Between a robot's last drive and its tool flange we need a ring, 26 mm from face to face. The drive's face is z = 0, the tool flange's z = −26.

- Drive: Ø130 housing; spigot Ø70 × 4; twelve M4 on Ø102 from 15°, entering 11 mm; 4 mm dowel at 0°. A seal lies on this face out to Ø129. The housing has a zero mark at 270°, and the ring needs one to meet it.
- Tool flange: Ø108, pilot Ø70 × 3, six M6 on Ø84 from 30°, entering 12.5 mm; 4 mm dowel at 0°. It carries a Ø62 circuit board, which must come out with it.
- Gripper socket: M10 × 0.75, 8 mm long, with a Ø14 collar, at 180°, radius 55, z = −17.5, pointing outward and 22° toward the tool. Its lead goes inside.

Torque peaks at 200 N m; the 30 kg load tilts it with 43 N m. 200 a year, in plain sight.

Everything but the socket and the zero mark is round, so the collar is turned from 6061-T6 hollow bar and drilled from both faces. A casting would save little metal in a ring this short, and bar polishes without pores.

The bore is Ø70 right through. It centres the drive's spigot at one end and the flange's pilot at the other, and the Ø62 board passes it with 4 mm to spare on each side.

Outside, a Ø130 band 15 mm high continues the housing. A 45° cone then leads down to the flange's Ø108. The wall is 30 mm at the drive and 19 mm at the tool.

The M4 holes from above and the M6 holes from below are blind and overlap by about 1 mm in height, but lie on different circles and angles, with 15 mm between nearest centres. The socket gets its own flat, Ø15, cut square to its tilted axis, and a Ø7 hole takes its lead inside.

The part in CadQuery (millimetres):

```python
"""Tool collar."""

import math
import cadquery as cq

# the small joint module
D = 130
SPIGOT_D = 70
FLANGE_T = 7
RING_T = 22
RING_PCD = 102
RING_M = 4
RING_SCREW = 40
DOWEL_D = 4

TIGHT = 0.02  # off the holes that hold a dowel or bearing, and on those that slip over a dowel
LEAD_IN = 0.5
RING_SCREWS, RING_START, SIX = 12, 15, 6
PITCH = {4: 0.7}
Z_RING = FLANGE_T + RING_T

TICK_SIDE = -1  # side of the zero marks at mouth and branch
TICK_D, TICK_DEPTH = 3.175, 0.3
COLLAR_BAND, COLLAR_L, COLLAR_TICK = 15, 26, 5
TOOL_D = 108
TOOL_T = 14
TOOL_SCREW_PCD, TOOL_SCREW_M, TOOL_SCREW_L, TOOL_SCREW_SINK = 84, 6, 20, 6.5
TOOL_SOCKET_AT, TOOL_SOCKET_TILT, TOOL_SOCKET_M = (-55, 0, -17.5), 22, 10


def below(z):
    """A face that looks down; the patterns on it are mirrored in y."""
    return cq.Plane(origin=(0, 0, z), xDir=(1, 0, 0), normal=(0, 0, -1))


TOOL_SOCKET_FACE = cq.Plane(
    origin=TOOL_SOCKET_AT,
    xDir=(0, 1, 0),
    normal=(-math.cos(math.radians(TOOL_SOCKET_TILT)), 0, -math.sin(math.radians(TOOL_SOCKET_TILT))),
)

# Bored right through, so that the tool board comes out with the flange.
collar = (
    cq.Workplane("XZ")
    .polyline([
        (SPIGOT_D / 2, 0),
        (D / 2, 0),
        (D / 2, -COLLAR_BAND),
        (TOOL_D / 2, -COLLAR_L),
        (SPIGOT_D / 2, -COLLAR_L),
    ])
    .close()
    .revolve(360, (0, 0, 0), (0, 1, 0))
    .faces(">Z").edges().chamfer(LEAD_IN)
    .faces("<Z").edges(cq.selectors.RadiusNthSelector(0)).chamfer(LEAD_IN)
)

# What a link's face needs to take a joint module.
grip = RING_SCREW - Z_RING
ring_screws = (
    cq.Workplane("XY")
    .polarArray(RING_PCD / 2, RING_START, 360, RING_SCREWS)
    .circle(RING_M / 2)
    .extrude(-(grip + 1.5 * PITCH[RING_M] + 0.5))
)
ring_dowel = (
    cq.Workplane("XY")
    .center(RING_PCD / 2, 0)
    .circle((DOWEL_D - TIGHT) / 2)
    .extrude(-2 * DOWEL_D)
)

# A zero mark that runs in from a seam; with the joint at zero it meets its mate.
zero_mark = (
    cq.Workplane("XY")
    .center(0, TICK_SIDE * (D / 2 + TICK_D / 2 - TICK_DEPTH))
    .circle(TICK_D / 2)
    .extrude(-COLLAR_TICK)
)

flange_screws = (
    cq.Workplane(below(-COLLAR_L))
    .polarArray(TOOL_SCREW_PCD / 2, 30, 360, SIX)
    .circle(TOOL_SCREW_M / 2)
    .extrude(-(TOOL_SCREW_L + TOOL_SCREW_SINK - TOOL_T + 2))
)
flange_dowel = (
    cq.Workplane(below(-COLLAR_L))
    .center(TOOL_SCREW_PCD / 2, 0)
    .circle((4 - TIGHT) / 2)
    .extrude(-7)
)

socket_seat = cq.Workplane(TOOL_SOCKET_FACE).circle(15 / 2).extrude(10)
socket_thread = cq.Workplane(TOOL_SOCKET_FACE).circle(TOOL_SOCKET_M / 2).extrude(-10)
socket_lead = cq.Workplane(TOOL_SOCKET_FACE).circle(7 / 2).extrude(-30)

result = (
    collar
    .cut(ring_screws)
    .cut(ring_dowel)
    .cut(zero_mark)
    .cut(flange_screws)
    .cut(flange_dowel)
    .cut(socket_seat)
    .cut(socket_thread)
    .cut(socket_lead)
)
```
